- Two of these, 272 mm apart, pass the flange drive along a robot's wrist at 1:1 through an endless HTD 8M belt, 12 mm wide and 920 mm long, with an idler on its back.
- Each is pressed on a hollow steel shaft, 30.01 mm outside and 21 mm inside, against a 35 mm shoulder. The shaft ends 17 mm beyond the shoulder; on one of the two, a bearing washer stands on that end face.
- Shaft key: 5 × 12 mm, centred 8.5 mm from the shoulder.
- The belt runs 2.5 to 14.5 mm from the shoulder.
- Casing wall: 64 mm from the axis of the shaft with the washer, 66 mm from that of the other.
- 27 N m peak, up to 3,000 rpm, constant reversing; its inertia acts directly on the motor.
- 800 a year.

Since the motor feels this inertia directly, the pulley is aluminium: about 0.40 kg, where steel would weigh 1.1 kg. 7075-T6 is strong enough for the teeth and for a press fit. The bore is 29.96 mm, which gives 0.05 mm of interference; a broached keyway is the back-up.

Forty-four teeth make a pitch radius of 56 mm, so the belt pulls with only 27 / 0.056 = 480 N at peak.

There is one flange, 2 mm thick and 118 mm across, which clears the casing by at least 5 mm. The other end is open. The pulley on the shaft without the washer is mounted turned over, its flange outward, and the two flanges then hold the belt from both sides. The endless belt, 5.6 mm thick, goes on before the idler, while it has 920 − (2 × 272 + 44 × 8) = 24 mm of slack: first over that outward flange, through the 7 mm between it and the casing, then sideways onto the other pulley's open end. The same piece serves both shafts.

At 17 mm wide it ends flush with the shaft and leaves the bearing washer free. It is turned; the grooves are drilled and then milled to the HTD form.

The part in CadQuery (millimetres):

```python
"""A6 wrist pulley."""

import math
import cadquery as cq

LEAD = 0.5
TIGHT = 0.02
QUILL_D = 30
BELT_PITCH, PITCH_LINE, GROOVE_D, GROOVE_DEPTH, GROOVE_MOUTH, TIP_RADIUS = 8, 0.7, 5.25, 3.6, 7.3, 1
WRIST_TEETH = 44
WRIST_PULLEY_W = 17
RIM = 2
KEY = 5
KEYWAY = 2.3


def polar(r, angle, x=0, y=0):
    return x + r * math.cos(math.radians(angle)), y + r * math.sin(math.radians(angle))


def round_circles(plane, circles):
    """A closed wire that runs anticlockwise round circles (x, y, radius); a negative radius is a hollow."""
    pairs = list(zip(circles, circles[1:] + circles[:1]))
    normals = [
        math.degrees(math.atan2(v - y, u - x) - math.acos((r - q) / math.hypot(u - x, v - y)))
        for (x, y, r), (u, v, q) in pairs
    ]
    x, y, r = circles[0]
    wire = plane.moveTo(*polar(r, normals[-1], x, y))
    for k, ((x, y, r), (u, v, q)) in enumerate(pairs):
        sweep = (normals[k] - normals[k - 1]) % math.copysign(360, r)
        wire = wire.threePointArc(polar(r, normals[k - 1] + sweep / 2, x, y), polar(r, normals[k], x, y))
        if k < len(pairs) - 1:
            wire = wire.lineTo(*polar(q, normals[k], u, v))
    return wire.close()


def pulley_d(teeth):
    return round(teeth * BELT_PITCH / math.pi - 2 * PITCH_LINE, 1)


def pulley_teeth(teeth, z, width):
    """A toothed drum with HTD grooves: a round floor, flared flanks and rounded tips."""
    d, circles = pulley_d(teeth), []
    tips, floors = d / 2 - TIP_RADIUS, d / 2 - GROOVE_DEPTH + GROOVE_D / 2
    mouth = math.degrees(math.asin(GROOVE_MOUTH / 2 / tips))
    for angle in (360 * k / teeth for k in range(teeth)):
        circles += [
            (*polar(tips, angle - mouth), TIP_RADIUS),
            (*polar(floors, angle), -GROOVE_D / 2),
            (*polar(tips, angle + mouth), TIP_RADIUS),
        ]
    return round_circles(cq.Workplane("XY", origin=(0, 0, z)), circles).extrude(width)


WRIST_RIM_D = round(pulley_d(WRIST_TEETH) + 7)

bore = QUILL_D
bore_d = bore - 2 * TIGHT

pulley = (
    cq.Workplane("XY")
    .circle(WRIST_RIM_D / 2)
    .extrude(RIM)
    .faces("<Z")
    .edges()
    .chamfer(LEAD)
    .union(pulley_teeth(WRIST_TEETH, RIM, WRIST_PULLEY_W - RIM))
    .faces(">Z")
    .workplane(origin=(0, 0, 0))
    .hole(bore_d)
)

# lead-in chamfers of the bore
pulley = (
    pulley.edges("%CIRCLE")
    .filter(lambda e: abs(e.radius() - bore_d / 2) < 1e-3)
    .chamfer(LEAD)
)

# keyway on the +X side of the bore
keyway = cq.Workplane("XY", origin=(0, 0, -1)).box(
    bore / 2 + KEYWAY, KEY, WRIST_PULLEY_W + 2, centered=(False, True, False)
)

result = pulley.cut(keyway)
```
